During coating, a quartz sensor reads the film's thickness inside the vacuum chamber. It is a bought unit on a CF40 flange (ISO 3669), and your part is the fixed flange that it bolts to.

Measure from the sealing face. In front, the sensor's flange has six clearance holes for M6 on a Ø58.7 circle; its screws stand 12.3 mm out of it. A copper gasket, 2 mm thick and Ø48.15, lies between. Behind, a tube of Ø38 with a Ø35 bore ends at 8.7 mm and is to be welded on. The chamber's outer wall follows at 30 mm, so there is little room for hands or tools.

The sensor's head, 28 x 16 mm across, has to pass through the flange whenever its crystal is changed.

The joint must hold 1.3e-6 mbar and stand baking at 120 °C. Each of the 40 machines a year has one.

The room behind decides how this flange is bolted. From its back to the chamber's wall is 30 - 12.7 = 17.3 mm, where a 25 mm screw can't be put in and a nut is hard to hold. So its six holes are tapped M6, and the sensor's screws are driven from outside. The flange is 12.7 mm thick, which takes all 12.3 mm of screw without letting it stand out.

The face follows CF40: Ø70, a knife edge at Ø41.9 that bites into the copper, and a wall at Ø48.3 round the gasket.

The bore is Ø35, flush with the tube. The sensor's head measures √(28² + 16²) = 32.2 mm over its corners, so it passes with more than 1 mm to spare on each side. A socket Ø38.2 and 4 mm deep locates the tube for welding.

It is turned from 304, so that edge and socket run true, then drilled and tapped. The steel is harder than the gasket and welds well. An ultrasonic bath with detergent, a rinse and drying clean it for the vacuum. It isn't electropolished, as that eats sharp edges first and would blunt the knife.

CAD program (build123d, mm):

```python
"""Sensor flange."""

from math import ceil, radians, tan
from build123d import *

CF = {16: (34, 7.5, 6, 4, 4.4, 27, 21.4, 18.3), 40: (70, 12.7, 6, 6, 6.7, 58.7, 48.3, 41.9), 100: (152, 20, 16, 8, 8.4, 130.3, 120.6, 115.3)}
KNIFE_TIP, KNIFE_FLOOR, KNIFE_SLOPE, KNIFE_RELIEF = -0.65, -1.2, tan(radians(20)), 1
SOCKET = 4
TUBE_SCATTER = 0.005
SENSOR_TUBE = 38
UP = (0, 0, 1)
RIGHT = (1, 0, 0)
BACK = (0, 1, 0)
CUT = Mode.SUBTRACT
ON_FLOOR = (Align.CENTER, Align.CENTER, Align.MIN)


def at(point, z=UP, x=None):
    """A place: its origin, the way of its z and, if it matters, of its x."""
    return Plane(origin=point, z_dir=z, x_dir=x or (BACK if abs(Vector(z).normalized().X) > 0.999 else RIGHT if abs(Vector(z).X) < 1e-6 else None)).location


def outline(points, plane=Plane.XY, radius=0):
    with BuildSketch(plane) as sketch:
        with BuildLine():
            Polyline(*points, close=True)
        make_face()
        if radius:
            fillet(sketch.vertices(), radius)
    return sketch.sketch


def turned(*points, mode=Mode.ADD):
    """Revolves (diameter, z) points about z."""
    revolve(outline([(d / 2, z) for d, z in points], Plane.XZ), Axis.Z, mode=mode)


def rod(d, start, end, mode=Mode.ADD):
    way = Vector(end) - Vector(start)
    with Locations(at(start, way)):
        Cylinder(d / 2, way.length, align=ON_FLOOR, mode=mode)


def disc(d, z0, z1, mode=Mode.ADD):
    rod(d, (0, 0, min(z0, z1)), (0, 0, max(z0, z1)), mode)


def bore(d, z0, z1):
    disc(d, z0, z1, CUT)


def weld_fit(d):
    """The hole that takes every raw tube of that size."""
    return d + ceil(10 * TUBE_SCATTER * d) / 10


def cf_flange(size, clear, threaded=False):
    """A CF flange with its face on z = 0."""
    outside, thick, count, bolt, hole, circle, wall, knife = CF[size]
    flank = lambda d: (d, KNIFE_TIP - KNIFE_SLOPE * (d - knife) / 2)
    relief = wall - 2 * KNIFE_RELIEF  # the flank runs out into a groove along the wall
    turned((wall, 0), (outside, 0), (outside, -thick), (clear, -thick), (clear, KNIFE_FLOOR), (knife - 0.4, KNIFE_FLOOR), flank(knife), flank(relief),
           (relief, flank(wall)[1]), flank(wall))
    with PolarLocations(circle / 2, count, 180 / count):
        bore(bolt if threaded else hole, 0, -thick)


size = 40
neck = SENSOR_TUBE
clear = SENSOR_TUBE - 3
threaded = True

with BuildPart() as flange:
    cf_flange(size, clear, threaded)
    bore(weld_fit(neck), -CF[size][1], SOCKET - CF[size][1])

result = flange.part
```
